- The removable cover of a machine's electrical box, facing the rear. It keeps out air laden with peroxide vapour and is opened for service.
- It closes on a flange with an opening of 262 x 371 mm, over a foam seal.
- The flange has twelve M4 nuts. From the centre: x -120, 0 and 120 at y ±198.5; x ±144 at y -120, 0 and 120. An 8 mm spacer round each screw holds the cover 2 mm off the flange.
- Way out: rearwards through a gap 314 mm wide. The free height there is 437 mm, from 192 mm above the closed cover's centre to 245 mm below it.
- 100 a year.

The way out limits the outline. At 306 x 415 mm the lid covers a 22 mm land round the opening and still passes the gap with 4 mm on each side. It has to be lowered before it is drawn out, because its top edge is closed behind the upper limit; 22 mm of spare height allows that.

I leave it flat. Folded edges would stiffen it but use up the clearance at the sides. Instead, 2 mm 5052 sheet is held at twelve points no more than 120 mm apart, and the spacers stop anyone from bowing it by overtightening.

The holes are 5.5 mm for M4 screws, so all twelve start easily, and the 8 mm spacers support the sheet round them. Corners have a 5 mm radius. The laser finishes the part in one step.

CAD program (build123d, mm):

```python
"""Box lid."""

from build123d import *

SHEET = 2
FOAM_GAP = 2
CLEAR = {3: 3.4, 4: 4.5, 5: 5.5, 6: 6.6, 8: 9}
RIVNUT_HEAD = 1
POST = 30
POST_Y = 208
POST_FACE = POST_Y + POST / 2
WALL_Y = POST_FACE + RIVNUT_HEAD
BOX_W = 266
BOX_Z = 575
BOX_H = 375
BOX_LIP = 20
BOX_LID_PITCH = 120
BOX_LID_EDGE = 9
RIGHT = (1, 0, 0)
REAR = (0, 1, 0)
SIDES = (-1, 1)
UNDER = (Align.CENTER, Align.CENTER, Align.MAX)


def at(point, way, x=None):
    """A place whose z points along way."""
    return Location(Plane(point, x or (RIGHT if abs(way[0]) < 0.9 else REAR), way))


def pierce(places, d, origin=Location(), depth=8):
    """Holes at these places of the product, in the piece that stands at origin."""
    with Locations([origin.inverse() * place * Pos(0, 0, 1) for place in places]):
        Cylinder(d / 2, depth + 1, align=UNDER, mode=Mode.SUBTRACT)


BOX_FACE = WALL_Y + SHEET
BOX_LID_AT = at((0, BOX_FACE, BOX_Z + BOX_H / 2), REAR)
BOX_LID_X, BOX_LID_Z = (size / 2 + BOX_LIP - BOX_LID_EDGE for size in (BOX_W, BOX_H))
BOX_LID_SCREWS = [BOX_LID_AT * Pos(*point, FOAM_GAP + SHEET) for j in SIDES for k in (-1, 0, 1) for point in ((k * BOX_LID_PITCH, j * BOX_LID_Z), (j * BOX_LID_X, k * BOX_LID_PITCH))]


def box_lid_outline():
    with BuildSketch() as outline:
        RectangleRounded(BOX_W + 2 * BOX_LIP, BOX_H + 2 * BOX_LIP, 5)
    return outline.sketch


with BuildPart() as lid:
    extrude(box_lid_outline(), SHEET)
    pierce(BOX_LID_SCREWS, CLEAR[5], BOX_LID_AT * Pos(0, 0, FOAM_GAP))

result = lid.part
```
